Seal the joint between an electric motor's face and the thin steel rear wall of a dust collector's fan housing. Yearly need: 4,000.

Interfaces, all about the shaft's axis:
- motor face 140 mm across, with a centring spigot 95 mm across and 3 mm high;
- hole in the wall for the spigot, 95.4 mm;
- four M8 bolts on a 115 mm circle, each with a steel spacer 15 mm across that keeps motor and wall 2 mm apart.

The wall is pressed sheet and not quite flat. Air pressure at the joint stays below 1.5 kPa, with fine wood dust in it. The motor runs warm and vibrates. The seal must not carry the motor or alter its alignment.

Since the steel spacers set the 2 mm gap and carry the bolt load, the seal can be soft. I choose closed-cell EPDM sponge, 3 mm thick. Squeezed by a third, it follows a wall that isn't flat, and the motor still seats metal to metal through the spacers. Solid rubber would hold the joint open before the spacers met.

It is a flat ring, 140 mm outside to match the motor's face and 95 mm inside, so it centres itself on the spigot. Four 15 mm holes fit round the spacers.

The tight spot is between hole and bore: (115 - 15 - 95) / 2 = 2.5 mm. That still cuts cleanly on a steel-rule die. Outside the holes 5 mm remains.

CAD program (CadQuery, mm):

```python
"""Motor gasket."""

import cadquery as cq

GASKET_T = 3
LIMITER_D = 15
MOTOR_D = 140
MOTOR_PCD = 115
MOTOR_SPIGOT_D = 95


result = (
    cq.Workplane("XY")
    .circle(MOTOR_D / 2)
    .circle(MOTOR_SPIGOT_D / 2)
    .extrude(GASKET_T)
    .cut(
        cq.Workplane("XY")
        .polarArray(MOTOR_PCD / 2, 45, 360, 4)
        .circle(LIMITER_D / 2)
        .extrude(GASKET_T)
    )
)
```
